- Job: joins one landing leg of a delivery drone to the underside of a beam crossing.
- Datum: centre of the crossing's flat underside; x points outward, z up.
- Crossing: four M4 screws come down through it, on the x and y axes, 23.5 mm from the datum. A moulding stub may stand at the datum, within 8 mm diameter and 1 mm height.
- Leg: tube 14 mm outside, 1 mm wall, leaning 27° outward from plumb. Its upper end is centred 13.3 mm inboard and 7.9 mm below the datum. A 3.4 mm cross hole runs along y, 26 mm from that end.
- Load: a hard landing pushes up with 105 N at the foot, 294 mm along the leg from its upper end.
- Outdoors, with grit and wet grass.
- 400 a year.

The screws stand square to the crossing while the leg leans 27°, so the body must blend one direction into the other. Sintered PA12 does that without a tool, and the powder runs out when the bore faces down.

I hold the leg over 36 mm. The landing moment at the mouth is 105 N × 258 mm × sin 27° = 12.3 N m. Spread along the bore, that peaks at about 6M / dL² = 4 MPa, which nylon can bear. The bore is 14.3 mm, so that the tube slides in easily, with 3.3 mm of wall at the mouth.

From there the body flares to a 46 mm top, with four lobes out to the screws. Each lobe has a 5 mm hole, 8 mm deep, for a heat-set M4 insert. The flare ends in a 1.2 mm land instead of a feather edge.

Flat bosses, 25 mm from face to face, seat the M3 cross bolt and its nut. A shallow pocket, 8 × 1 mm, clears the moulding stub, so the top seats flat.

The model, in CadQuery:

```python
"""Leg socket. x points outward, and z counts from the middle of the beams.
The node is the moulding at their crossing; the brief's datum, on its underside, lies at z = -23."""

import math
import cadquery as cq


def sin(degrees):
    return math.sin(math.radians(degrees))


def cos(degrees):
    return math.cos(math.radians(degrees))


def tan(degrees):
    return math.tan(math.radians(degrees))


M3_CLEAR = 3.4
GLUE_GAP = 0.3  # on a printed socket's diameter
BEAM_H = 40
NODE_FLOOR = 3
NODE_BOLT = 23.5
NODE_UNDER = -BEAM_H / 2 - NODE_FLOOR
SOCKET_RIM = 1.2  # the land at the edge of the flare
SOCKET_FLARE = [(NODE_UNDER - SOCKET_RIM, -3, 23), (-33, -6, 16.5), (-47, -4, 13)]  # height, offset, radius
GATE_ROOM_D, GATE_ROOM_H = 8, 1  # in the socket's top, for the stub of the node's sprue
SOCKET_OUT, SOCKET_DROP, SOCKET_D, SOCKET_DEEP, SOCKET_BOLT = 3, 63, 21, 36, 10
LEG_D = 14
LEG_SPLAY = 27
Y = cq.Vector(0, 1, 0)


def socket(mouth, way, d, depth, lead_in=0.5):
    """A hole with a lead-in chamfer."""
    hole = cq.Solid.makeCylinder(d / 2, depth, mouth, way)
    cone = cq.Solid.makeCone(d / 2 + lead_in, d / 2, lead_in, mouth, way)
    return cq.Workplane(obj=hole).union(cq.Workplane(obj=cone))


LEG_UP = cq.Vector(-sin(LEG_SPLAY), 0, cos(LEG_SPLAY))
SOCKET_MOUTH = cq.Vector(SOCKET_OUT, 0, -SOCKET_DROP)

sections = [cq.Workplane("XY", origin=(x, 0, z)).circle(r).val() for z, x, r in SOCKET_FLARE]
mouth_plane = cq.Plane(SOCKET_MOUTH, Y.cross(LEG_UP), LEG_UP)
sections.append(cq.Workplane(mouth_plane).circle(SOCKET_D / 2).val())
piece = (
    cq.Workplane(obj=cq.Solid.makeLoft(sections))
    .faces(">Z")
    .wires()
    .toPending()
    .workplane()
    .extrude(SOCKET_RIM)
)

pad_h = 9.5
draft = 2 * pad_h * tan(3)
pad = (
    cq.Workplane("XY", origin=(NODE_BOLT - 5, 0, NODE_UNDER))
    .slot2D(10 + 10.4, 10.4)
    .workplane(offset=-pad_h)
    .slot2D(10 + 10.4 - draft, 10.4 - draft)
    .loft()
)
for angle in (0, 90, 180, 270):
    piece = piece.union(pad.rotate((0, 0, 0), (0, 0, 1), angle))

bolt = cq.Workplane("XZ", origin=(SOCKET_MOUTH + LEG_UP * SOCKET_BOLT).toTuple())
under = cq.Workplane("XY", origin=(0, 0, NODE_UNDER))
piece = (
    piece.union(bolt.circle(8 / 2).extrude(12.5, both=True))  # seats for the cross bolt and its nut
    .cut(socket(SOCKET_MOUTH, LEG_UP, LEG_D + GLUE_GAP, SOCKET_DEEP))
    .cut(cq.Workplane(bolt.plane).circle(M3_CLEAR / 2).extrude(SOCKET_D, both=True))
    .cut(under.polarArray(NODE_BOLT, 0, 360, 4).circle(2.5).extrude(-8))  # heat-set inserts M4
    .cut(cq.Workplane(under.plane).circle(GATE_ROOM_D / 2).extrude(-GATE_ROOM_H))
)

result = piece
```
